Three of these pads sit under a 5 mm deck and press a slowly turning telescope ring lightly away from it, with 1.2 N each. From a 3.6 mm hole in the deck as datum, x pointing away from the ring's centre and z from the deck toward the ring, the ring's flat rim lies at z 14.5 from x -16 to 6.5; nuts 6.4 mm across their corners pass at x -9.5 up to z 12.1, and their screw ends up to z 6.5. Each pad carries a foam facing of 11 x 16 x 3 mm that must be squeezed by 1 mm on the rim outside the nuts; the deck has an opening from x 13.5 outward, the place is damp with dew, and 150 pads are used a year.

The foam sets the height. The rim is 14.5 mm from the deck and the squeezed foam takes 2 mm, so the pad ends at z 12.5.

The passing nuts set the step. The full-height part runs from x -5 to 10 and clears the nuts' corners by 1.3 mm. Inward of it the pad is only 5 mm thick, which leaves 1.5 mm under the screw ends; this tongue runs to x -22.

One M3 screw through the datum hole holds the pad. Its head sits in a 6.2 mm counterbore with its seat at z 7.7, so a 3 mm head stays 1.8 mm below the surface and the foam lies flat.

With a load of 1.2 N, strength decides nothing. I print the pad in PETG on the face that touches the deck. The step and the counterbore then both face upward and need no support. The pad is 22 mm wide, with 3 mm corner radii.

CAD program (build123d, mm):

```python
"""Guide pad."""

from build123d import *

SHEET = 5
HOLE_M3 = 3.4
SINK_M3 = 6.2  # counterbore for a cap head
PAD_W = 22
PAD_REACH, PAD_H, PAD_SEAT = (-22, -5, 10), 12.5, 7.7
DOWN = (Align.CENTER, Align.CENTER, Align.MAX)


def bores(places, d, depth):
    """Flat-bottomed holes in the open part, each down its place's z."""
    with Locations(*places):
        Cylinder(d / 2, depth, align=DOWN, mode=Mode.SUBTRACT)


def pad_body(inner):
    """Hangs behind the front deck, z = 0 on it and x outward; the step clears the rim's nuts."""
    _, step, outer = PAD_REACH
    with BuildPart() as pad:
        for start, height in ((inner, SHEET), (step, PAD_H)):
            with BuildSketch():
                with Locations(((start + outer) / 2, 0)):
                    RectangleRounded(outer - start, PAD_W, 3)
            extrude(amount=height)
    return pad.part


inner = PAD_REACH[0]

with BuildPart() as pad:
    add(pad_body(inner))
    bores([(0, 0, PAD_H)], HOLE_M3, PAD_H)
    bores([(0, 0, PAD_H)], SINK_M3, PAD_H - PAD_SEAT)

result = pad.part
```
